Each stator slot of our servo motor needs an insulating lining between coil and iron. Measured from the shaft axis, the slot has a 2.6 mm mouth at 27.5 mm. It opens to 8.1 mm wide at 28.6 mm and to 12.6 mm at its flat floor at 37 mm, with 0.9 mm corner radii.

The stack is 54 mm long. An insulating cap 4 mm thick lies on each end, with the same slot opening. Wire of 0.475 mm is wound in through the mouth. Afterwards a wedge with a 6.2 mm wide head slides in lengthwise and closes the slot, and no bare iron may show between wedge and lining. The drive's link is 600 V, and the winding is class F, 155 °C. Twelve slots a motor make 240,000 linings a year.

The section is the same from end to end, so it can be extruded and cut to length. PPSU stands the 155 °C of class F.

The wall is 0.5 mm and follows the slot's sides and floor, with the same 0.9 mm corner radius outside, so it takes little room from the copper. At the shoulders it turns inward along the iron in two lips, each 2.7 mm long. They leave an opening of 2.7 mm, just wider than the slot's mouth, so the wire still passes. The wedge's 6.2 mm head then overlaps each lip by about 1.7 mm, which covers the iron.

The length is 62 mm: the 54 mm stack and both 4 mm caps. The lining thus runs through the joints between cap and stack, where a gap would otherwise open a short path from coil to iron.

The model, in build123d:

```python
"""Slot liner."""

import math
from build123d import *

SHEET = 0.5
SHEETS = 108
STACK_L = SHEETS * SHEET
TEETH = 12
TOOTH_W = 7
SLOT_MOUTH, SLOT_NECK, SLOT_SHOULDER, SLOT_FLOOR, SLOT_CORNER = 2.6, 27.5, 28.6, 37, 0.9
LINER_T, LINER_LIP = 0.5, 2.7
CAP_T = 4


def lean(depth, angle):
    return depth * math.tan(math.radians(angle))


def slot_half_width(u):
    """Half the width of a slot between parallel-sided teeth, u from the axis."""
    half = 180 / TEETH
    return lean(u, half) - TOOTH_W / 2 / math.cos(math.radians(half))


def slot_wall():
    """One wall of the slot on +X, from its neck to its floor."""
    return [(SLOT_NECK, SLOT_MOUTH / 2), (SLOT_SHOULDER, slot_half_width(SLOT_SHOULDER)), (SLOT_FLOOR, slot_half_width(SLOT_FLOOR))]


def liner_path():
    """The liner's outer face from one lip round the slot to the other."""
    neck, shoulder, floor = (Vector(*p) for p in slot_wall())
    lip = shoulder + (neck - shoulder).normalized() * LINER_LIP
    half = [(p.X, p.Y) for p in (lip, shoulder, floor)]
    return [(u, -v) for u, v in half] + half[::-1]


LINER_L = STACK_L + 2 * CAP_T

with BuildPart() as liner:
    with BuildSketch():
        with BuildLine():
            FilletPolyline(*liner_path(), radius=SLOT_CORNER)
            offset(amount=LINER_T, side=Side.LEFT)
        make_face()
    extrude(amount=LINER_L)

result = liner.part
```
